Wanted: the link between shoulder and elbow of a desktop robot arm, 1,500 a year, for indoor use.

Datum: shoulder axis, which lies along Y; Z runs up the link, X forward.

1. At the shoulder it is driven by a horn with its face at y = 19 and steadied by an idler at y = -19. Both are 20.5 mm across, with four M2 threads 4 mm deep on a 16 mm circle.
2. It carries the elbow servo, whose axis is parallel at x = 15, z = 108. The case spans x = -9.5 to 24.5, y = ±11.5, z = 98 to 118. Screw holes for 2 mm screws are at x = -7.5, z = 100 and 116, on both sides.
3. Within 20 mm of the elbow axis, the next link's cheeks swing just outside y = ±14.5.
4. It bears 1.5 N m in bending, and 1.5 N m in twist when the base stalls against an obstacle.
5. It goes on from above, after the shoulder servo is in place.
6. It swings from 40° back to 135° forward over the shoulder servo, which stands still between horn and idler. With the link upright, the servo's case spans x = -35.25 to 11.25, y = ±17, z = ±14.25. The cradle that holds the case spans x = -38 to 14 and lies below z = -6.4, within y = ±16.7. Only its floor, below z = -14.25, reaches y = ±18.5, and its screw heads, 5 mm across at x = 8 and -32, z = -11, reach y = ±18.8.

A fork below and a servo seat above leave a column between them, which I make an open channel in moulded PC-ABS. One core draws forward out of fork, pockets and seat, and two slides form the flanks.

Twist governs an open section, so the back is 3.8 mm thick and the rims 3.4 mm. At the 24 mm waist the back alone sees 1500 / (24 × 3.8² / 6) = 26 MPa in bending, about half of yield. The twist gives about 10 MPa of shear.

The cheeks are 2.2 mm thick at the front and 2.5 mm at the back, as the core's draft leaves them. Raised arcs inside them meet the rims of horn and idler, so the fork stops in the right place before its eight screws go in.

The seat grips the last 9 mm of the elbow servo's case. Its outsides are at y = ±14.2, and counterbores 1.2 mm deep keep the 1.3 mm screw heads at 14.3, inside the next link's cheeks.

The model, in CadQuery:

```python
"""Upper arm."""

import math
import cadquery as cq

UPPER_L = 108
ELBOW_OFF = 15
WALL, RIB, DRAFT, FINE_DRAFT = 2.5, 1.6, 1, 0.6
SLIP, NIP = 0.1, 0.05  # play a side round a servo, and where its screws draw walls or cheeks in
LEAD_IN = 0.4
CLEAR_2 = 2.2
SINK_D = 4.3
SUNK_D, SUNK_H = 4, 1.2  # counterbore of the screws that hold a servo's tail
REST_H = 1.2  # arcs inside a fork's cheeks: they end its way in, and centre it on the rims of horn and idler
BIG_HORN = 19
BIG_HORN_D = 20.5
BIG_CIRCLE = 16
TAIL = 24.5
HALF = 10
FACE = 11.5
HOLES = [(x, y) for x in (7.5, -22.5) for y in (-8, 8)]
TAIL_HOLES = HOLES[2:]
SEAT_HALF, SEAT_FRONT, SEAT_REAR, SEAT_RIM = 14.2, -0.5, -11.8, 11.4
FORK_HALF, FORK_R, FORK_SINK, FORK_BORE = 21.5, 12, 0.5, 9
UPPER = dict(length=UPPER_L, gap=BIG_HORN, radius=FORK_R, arch=(35, 12), web=3.8, rim=3.4, rest=(BIG_HORN_D, -2, 0, 12),
             front=[(FORK_HALF, 39, 22), (12, 55, 22), (12, 70, 60), (SEAT_HALF, 85, 60)],
             side=[(FORK_R, 26, 35), (-2, 47, 16), (-2, 78, 80), (SEAT_FRONT, 94, 80)], back=[(SEAT_REAR, 100, 200), (-10.2, 70, 200), (-10.6, 35, 200)],
             pocket=(34, 95), ribs=[(0, 45, 0), (0, 64, 0)])
FAR = 60


def lean(depth, angle=DRAFT):
    return depth * math.tan(math.radians(angle))


def outline(*corners):
    """A closed wire through corners (u, v) or (u, v, radius), counterclockwise."""
    face = cq.Face.makeFromWires(cq.Wire.makePolygon([cq.Vector(*c[:2]) for c in corners], close=True))
    for u, v, radius in (c for c in corners if len(c) == 3):
        corner = min(face.Vertices(), key=lambda p: (p.Center() - cq.Vector(u, v)).Length)
        face = face.fillet2D(radius, [corner])
    return face.outerWire()


def panel(u0, u1, v0, v1):
    return outline((u0, v0), (u1, v0), (u1, v1), (u0, v1))


def about_v(*half):
    return outline(*half, *[(-u, v, *r) for u, v, *r in reversed(half)])


def rounded(face, radius):
    """The face's outline with its outer corners rounded."""
    return face.outerWire().offset2D(-radius, "intersection")[0].offset2D(radius, "arc")[0]


def cheek(radius, *corners):
    """A round end about the origin, joined to an outline."""
    return cq.Sketch().circle(radius).face(outline(*corners)).clean()


def tangent(radius, point, side):
    """Where a line from the point touches the circle about the origin."""
    angle = math.atan2(point[1], point[0]) + side * math.acos(radius / math.hypot(*point[:2]))
    return radius * math.cos(angle), radius * math.sin(angle)


def from_front(x):
    """Plane (-y, z) at x; it faces -X."""
    return cq.Plane(origin=(x, 0, 0), xDir=(0, -1, 0), normal=(-1, 0, 0))


def drafted(plane, wire, depth, angle):
    """A prism on the wire that narrows with depth, its corners kept sharp."""
    end = wire.offset2D(-lean(depth, angle), "intersection")[0].translate(cq.Vector(0, 0, depth))
    return cq.Workplane(obj=cq.Solid.makeLoft([wire, end]).moved(plane.location))


def tail_holes(body, points, half):
    """Cuts the counterbored cross holes for a servo's tail, from both flanks."""
    for s in (1, -1):
        side = cq.Plane(origin=(0, s * half, 0), xDir=(-s, 0, 0), normal=(0, s, 0))
        body = (
            body.copyWorkplane(cq.Workplane(side))
            .pushPoints([(-s * x, z) for x, z in points])
            .cboreHole(CLEAR_2, SUNK_D, SUNK_H, half - FACE + 0.5)
        )
    return body


def seat(body, mouth, u0, u1, v0, v1, depth):
    """Cuts a servo's seat, of these sizes at its floor, with draft and a lead-in."""
    draft = lean(depth, FINE_DRAFT)
    for grow, deep, angle in ((draft, depth, FINE_DRAFT), (draft + LEAD_IN, LEAD_IN + 0.1, 45)):
        body = body.cut(drafted(mouth, panel(u0 - grow, u1 + grow, v0 - grow, v1 + grow), deep, angle))
    return body


def upright_face(length, radius, front):
    return about_v((front[0][0], -radius - 1), *front, (SEAT_HALF, length + SEAT_RIM + 1))


def upright_side(length, radius, side, back):
    top = length + SEAT_RIM
    return cheek(radius, tangent(radius, side[0], -1), *side, (SEAT_FRONT, top - lean(-SEAT_REAR), 0.8), (SEAT_REAR, top, 0.8), *back, tangent(radius, back[-1], 1))


def upright(length, gap, radius, arch, web, rim, rest, front, side, back, pocket, ribs):
    """An upper arm: a fork over the shoulder servo, a waisted column cored from the front, and a seat for the elbow servo's tail."""
    top, foot, reach = length + SEAT_RIM, -radius - 1, radius + 2
    face, profile = upright_face(length, radius, front), upright_side(length, radius, side, back)
    horn, ahead, low, high = rest
    half = gap + NIP + lean(reach + horn / 2, FINE_DRAFT)

    # behind the horn and above it, where they clear the cradle
    rest_face = (
        cq.Sketch()
        .face(outline((ahead, low), (ahead, high), (-reach, high + lean(reach)), (-reach, low - lean(reach))))
        .circle(horn / 2 + NIP, mode="s")
    )
    rests = (
        cq.Workplane("XZ")
        .placeSketch(rest_face)
        .extrude(half, both=True)
        .cut(drafted(from_front(0), panel(REST_H - gap, gap - REST_H, foot, top), reach + 1, FINE_DRAFT))
    )

    opening = about_v((half + 2 * LEAD_IN, foot), (half, foot + 2), (half, arch[0] + lean(reach, FINE_DRAFT), arch[1]))
    window = drafted(from_front(reach), opening, 2 * reach, FINE_DRAFT).cut(rests)

    cells = (
        cq.Sketch()
        .face(face.offset2D(-rim + lean(reach, FINE_DRAFT), "intersection")[0])
        .face(panel(-FAR, FAR, *pocket), mode="i")
        .face(about_v((gap + WALL, foot), (gap + WALL, arch[0] + WALL, arch[1] + WALL)), mode="s")
    )
    for y, z, angle in ribs:
        cells = cells.push([(y, z)]).rect(FAR, RIB, angle, mode="s").reset()

    column = cq.Workplane("XZ").placeSketch(profile).extrude(FAR, both=True)
    body = column.intersect(cq.Workplane("YZ").placeSketch(cq.Sketch().face(face)).extrude(FAR, both=True))
    body = body.cut(window)
    core = column.translate((web, 0, 0))  # the pockets' floor follows the back
    for cell in cells:
        if cell.Area() > 15:
            body = body.cut(drafted(from_front(reach), rounded(cell, 0.7), reach - SEAT_REAR - web, FINE_DRAFT).intersect(core))
    body = seat(body, from_front(SEAT_FRONT), -FACE - NIP, FACE + NIP, length - HALF - SLIP, top + 5, TAIL - ELBOW_OFF + SEAT_FRONT + SLIP)
    return tail_holes(body, [(ELBOW_OFF + x, length + y) for x, y in TAIL_HOLES], SEAT_HALF)


arm = upright(**UPPER)
arm = arm.cut(cq.Workplane("XZ").polarArray(BIG_CIRCLE / 2, 0, 360, 4).circle(CLEAR_2 / 2).extrude(FAR / 2, both=True))
arm = arm.cut(cq.Workplane("XZ").circle(FORK_BORE / 2).extrude(FAR / 2, both=True))
for y in (1, -1):
    arm = arm.cut(
        cq.Workplane("XZ", origin=(0, y * FORK_HALF, 0))
        .polarArray(BIG_CIRCLE / 2, 0, 360, 4)
        .circle(SINK_D / 2)
        .extrude(FORK_SINK, both=True)
    )

result = arm
```
